We need the end flange for an in-line gas meter: two per meter, 3,000 a year. Take its sealing face as the datum.

In front it bolts, over a gasket, to a plant's ASME B16.5 NPS 1 Class 150 flange, 108 mm across. That calls for a raised face 50.8 mm across and 1.6 mm high, and four 15.9 mm holes on a 79.4 mm circle, at 45° to the vertical. Nuts 25.7 mm across corners bear on the back.

From behind comes the 316L flow pipe, 33.7 × 3.6 mm but up to 34.0 mm outside as delivered. It ends 4.5 mm short of the sealing face. This joint is permanent and may not rely on a seal that ages.

Proof pressure is 24 bar. Somebody pulling 300 N on the case above, 342 mm away at most, adds 103 N·m of bending or twist. Gas runs from -40 to 120 °C, the meter lives outdoors, and nothing may rust.

The standard settles the front, so the choices lie in the bore and at the back. 316L resists rust and welds to the pipe. A forged ring, turned all over and drilled, saves cutting the bore out of solid stainless 3,000 times a year.

The bore is 34.1 mm, so the largest pipe still enters. Welds on both sides replace a seal. Inside, a fillet as high as the 3.6 mm pipe wall ends 0.9 mm behind the sealing face. At the back, a lip 1.5 mm high and 0.5 mm thick at its edge melts into the other fillet.

Bending puts 103,000 / (π × 16.85²) = 115 N/mm on the seam, and 24 bar adds 20. One weld alone, with a 2 mm throat, would see 68 MPa against 170 MPa yield.

The flange is 14.3 mm thick without a hub. Its flat back seats the nuts, which clear the lip by 39.7 - 12.8 - 19.05 = 7.8 mm.

The model, in OpenSCAD:

```openscad
// Flange.

$fn = 192;

EDGE = 0.5;  // break on turned edges
FLANGE_D = 108;
FLANGE_T = 14.3;
FLANGE_BORE = 34.1;  // the bore takes pipe at the top of ISO 1127 class D3, 34.0
FLANGE_LIP = 1.5;
FACE_D = 50.8;
FACE_H = 1.6;
BOLT_CIRCLE = 79.4;
BOLT_HOLE = 25.4 * 5 / 8;
eps = 0.1;

// (r, z) corners of the half section, running from the front around to the bore
FLANGE_FRONT = [
    [FLANGE_BORE / 2 + EDGE, 0],
    [FACE_D / 2, 0],
    [FACE_D / 2, -FACE_H],
    [FLANGE_D / 2 - EDGE, -FACE_H],
    [FLANGE_D / 2, -FACE_H - EDGE]
];
FLANGE_BACK = [
    [FLANGE_D / 2, EDGE - FLANGE_T],
    [FLANGE_D / 2 - EDGE, -FLANGE_T],
    [FLANGE_BORE / 2 + EDGE + FLANGE_LIP, -FLANGE_T],
    [FLANGE_BORE / 2 + EDGE, -FLANGE_T - FLANGE_LIP]
];
FLANGE_INSIDE = [
    [FLANGE_BORE / 2, -FLANGE_T - FLANGE_LIP],
    [FLANGE_BORE / 2, -EDGE]
];

module flange() {
    difference() {
        rotate_extrude()
            polygon(concat(FLANGE_FRONT, FLANGE_BACK, FLANGE_INSIDE));

        for (a = [45 : 90 : 315])
            rotate([0, 0, a])
                translate([BOLT_CIRCLE / 2, 0, -FLANGE_T - eps])
                    cylinder(d = BOLT_HOLE, h = FLANGE_T - FACE_H + 2 * eps);
    }
}

flange();
```
